Please design the worm for the first reduction in a small robot's drive.

It goes on the knurled 2 mm shaft of a brushed motor. The shaft stands 9.5 mm out of the motor's front face; round it, a bearing nose of 6 mm diameter stands out 1.6 mm. The worm drives a nylon wheel with 18 straight teeth of module 0.5 and a pressure angle of 20 degrees. The wheel's axis crosses at right angles, 7 mm ahead of the motor's face and 7.55 mm from the shaft's axis. One turn must move the wheel by one tooth, with a right-hand thread.

The housing leaves 14 mm ahead of the motor's face and a radius of 3.9 mm. The motor runs at up to 10,000 rpm and gives 1 mN m, or 3.2 at stall. The mesh is greased once, for life. 200,000 a year.

One tooth per turn means a single start with a lead of pi x 0.5 = 1.57 mm. The wheel's pitch radius is 4.5 mm, which leaves 3 mm for the worm at the given centre distance, with 0.05 mm to spare. The pitch diameter is therefore 6 mm and the outside 7 mm.

Acetal runs well on nylon with little grease. It is moulded in a tool split along the axis, with a pin for the bore.

The bore is 1.92 mm, a press fit on the knurled shaft. It is blind and 7.5 mm deep: pressed home on the shaft's end, the worm starts 2 mm from the motor's face and clears the nose by 0.4 mm, without a gauge. Round the bore, 1.4 mm remains under the thread.

At 9.4 mm long, the worm reaches more than 4 mm to each side of the wheel's axis. Its thread is 0.2 mm thinner than half the lead, for backlash, and both ends are tapered.

The model, in build123d:

```python
"""Worm. Single start, right hand; a crest points along +x at z = 0.

z = 0 is the end toward the motor, 2 mm ahead of the motor's face; +z points away from the motor.
"""

import math
from build123d import *

SHAFT = 2.0
GRIP = 0.08
MODULE, PRESSURE, BACKLASH = 0.5, 20, 0.1
WORM_D, WORM_L, LEAD = 6, 9.4, math.pi * MODULE
MOTOR_SHAFT = 9.5
WORM_START = 2
CUT = Mode.SUBTRACT


def outline(corners):
    """A polygon; a third number rounds its corner."""
    turn = sum(a[0] * b[1] - a[1] * b[0] for a, b in zip(corners, [*corners[1:], corners[0]]))
    with BuildSketch() as sketch:
        Polygon(*[c[:2] for c in (corners if turn > 0 else corners[::-1])], align=None)
        for corner in corners:
            if len(corner) > 2:
                fillet(sketch.vertices().sort_by_distance((*corner[:2], 0))[0], corner[2])
    return sketch.sketch


def turned(corners, at=(0, 0), mode=Mode.ADD):
    """Revolves a profile of (radius, height) about an upright axis."""
    at = (*tuple(at)[:2], 0)
    return revolve(Pos(at) * (Plane.XZ * outline(corners)), Axis(at, (0, 0, 1)), mode=mode)


def blind_bore(z0, z1):
    """For a motor's shaft, which is pressed home against the floor at z1."""
    r = (SHAFT - GRIP) / 2
    turned([(0, z0), (r + 0.3, z0), (r, z0 + 0.3), (r, z1), (0, z1)], mode=CUT)


root, tip, slope = WORM_D / 2 - 1.25 * MODULE, WORM_D / 2 + MODULE, math.tan(math.radians(PRESSURE))
half = lambda r: LEAD / 4 + BACKLASH + (r - WORM_D / 2) * slope
groove = Plane.XZ * outline([(root, -half(root)), (tip + 0.1, -half(tip + 0.1)), (tip + 0.1, half(tip + 0.1)), (root, half(root))])
turn = Solid.sweep(groove.face(), Edge.make_helix(LEAD, LEAD, WORM_D / 2), is_frenet=True)
with BuildPart() as part:
    turned([(0, 0), (root - 0.1, 0), (tip, 0.9), (tip, WORM_L - 0.9), (root - 0.1, WORM_L), (0, WORM_L)])
    for k in range(-1, math.ceil(WORM_L / LEAD)):
        add(Pos(0, 0, (k + 0.5) * LEAD) * turn, mode=CUT)
    blind_bore(0, MOTOR_SHAFT - WORM_START)

result = part.part
```
